Fourteen rope sheaves on each tug turn on shoulder pins that screw into 12 mm structural steel plates. The plate alone holds such a pin too briefly. Design the piece that supports the pin between plate and sheave.

The pin has an M18 × 1.5 thread and a 25 mm journal, whose shoulder is drawn tight against your piece. The sheave is 114 in diameter and 15 wide. Its mid-plane runs 18 from the plate's face, and it needs 0.5 of side clearance. At the worst sheave the rope turns back on itself, so the pin carries 2 × 7.2 = 14.4 kN.

The sheaves work in rain, slush and de-icing fluid. Yearly need: 560.

The pin is a short cantilever, so its support should reach as close to the sheave as it can. The sheave's side lies 10.5 from the plate; less 0.5 clearance, that gives a boss 10 high. The lever to the sheave's middle falls from 18 to 8, and the bending moment from 259 to 115 N m.

S355 matches the plate for welding. A disc laser-cut from 10 mm plate has its height from stock and needs no turning. After welding, boss and plate are drilled and tapped M18 × 1.5 together, so the thread runs true through both, and 22 of metal is there to hold it.

The outside is 40. That leaves a wall of 11 round the thread, a full seat for the 25 shoulder, and room for a weld round the foot well inside the sheave's rim. At four of the fourteen the plate itself is short of room for a 4 mm fillet: two bosses under the deck stand 1 from its front edge, and the two on the skirts stand 2 from an M8 hole. There the weld stops short, over less than a quarter of the rim, and the open joint is sealed against the wet. The rope turns by a right angle at these four, so their pins carry 10.2 kN, not 14.4.

The part in build123d (millimetres):

```python
"""Sheave boss."""

from functools import cache
from build123d import *

WEB = 10
PIN_THREAD = 18
BOSS_D = 40
LOW = (Align.CENTER, Align.CENTER, Align.MIN)


def rod(d, z0, z1, at=(0, 0), mode=Mode.ADD):
    with Locations((*at, min(z0, z1))):
        Cylinder(d / 2, abs(z1 - z0), align=LOW, mode=mode)


def bore(d, z0, z1, at=(0, 0)):
    rod(d, z0, z1, at, Mode.SUBTRACT)


@cache
def make_sheave_boss():
    """A welded disc that lengthens a plate's thread."""
    return ring(PIN_THREAD, BOSS_D, WEB)


def ring(inner, outer, height):
    with BuildPart() as piece:
        rod(outer, 0, height)
        bore(inner, 0, height)
    return piece.part


result = make_sheave_boss()
```
